A spring balancer helps lift a robot's arm: a rod pulls a spring seat through a barrel and squeezes the springs.

Distances are along the rod from the axis of its foot eye.
- Foot eye: iron; the rod's end stands on a seat at 80 mm. The eye is fitted last and can be tapped.
- Spring seat: steel; it bears on the rod's other end at 800 mm and is held by a screw from beyond.
- Between them the rod slides through two self-lubricating bushes and a wiper, bought to suit its diameter, in a sleeve no more than 57 mm outside at its slender end.
- Pull: 5.4 to 16.8 kN, never a push. Stroke 316 mm, several times a minute.
- Its outer part is exposed to dust and splashes.
- 200 a year.

The sliding surface matters more than strength here. Ground, hardened and chromed shaft is sold by the metre and resists both the bushes and the weather, so the rod is a length sawn from it, 720 mm long.

The diameter is 38.1 mm, a stock size with bushes and wipers to match; a 47.6 mm bush still leaves almost 5 mm of wall in the 57 mm sleeve.

No shoulder or outside thread is cut, so the chromed surface runs unbroken between the short chamfers at the ends, which lie inside the eye and the spring seat. Instead, each end has an M20 thread 42 mm deep, one for a stud into the eye and one for the seat's screw. At the greatest pull the M20 carries 16,800 / 245 = 69 MPa. The ring of rod round the thread is thinnest at the chamfered tip, where it has 659 mm² and sees at most 26 MPa.

Square ends would have sharp edges, and the foot end would cut the wiper's lip on its way through the sleeve. So each end has a smooth chamfer, 4 mm long at 20 degrees to the axis, which narrows its tip to 35.2 mm. With both ends alike, the rod fits either way round.

CAD program (CadQuery, mm):

```python
"""Balancer rod; z = 0 is its end in the foot eye, 80 mm from that eye's axis, and Z points to the spring seat."""

import math
import cadquery as cq

PITCH = {3: 0.5, 4: 0.7, 5: 0.8, 6: 1, 8: 1.25, 10: 1.5, 12: 1.75, 16: 2, 20: 2.5}


def turned(profile):
    """The solid that a closed profile of (radius, z) sweeps about Z."""
    return cq.Workplane("XZ").polyline(profile).close().revolve(360, (0, 0), (0, 1))


def drill_size(d, depth):
    """Diameter and depth of the drill that makes a hole."""
    pitch = PITCH[d]
    return round(d - pitch + 0.01, 1), depth + 2 * pitch


def drilled(d, depth):
    drill_d, drill_depth = drill_size(d, depth)
    return turned([
        (0, -1), (d / 2, -1), (d / 2, depth),
        (drill_d / 2, depth), (drill_d / 2, drill_depth),
        (0, drill_depth + 0.3 * drill_d),
    ])


ROD_D = 38.1
ROD_LENGTH = 720
ROD_LEAD, ROD_LEAD_ANGLE = 4, 20  # smooth chamfer at each end, along the axis and to it: the foot end passes the bushes and the wiper's lip
ROD_TIP_R = ROD_D / 2 - ROD_LEAD * math.tan(math.radians(ROD_LEAD_ANGLE))
ROD_PROFILE = [(0, 0), (ROD_TIP_R, 0), (ROD_D / 2, ROD_LEAD), (ROD_D / 2, ROD_LENGTH - ROD_LEAD), (ROD_TIP_R, ROD_LENGTH), (0, ROD_LENGTH)]

rod_hole = drilled(20, 42)

result = (
    turned(ROD_PROFILE)
    .cut(rod_hole)
    .cut(rod_hole.rotate((0, 0, 0), (1, 0, 0), 180).translate((0, 0, ROD_LENGTH)))
)
```
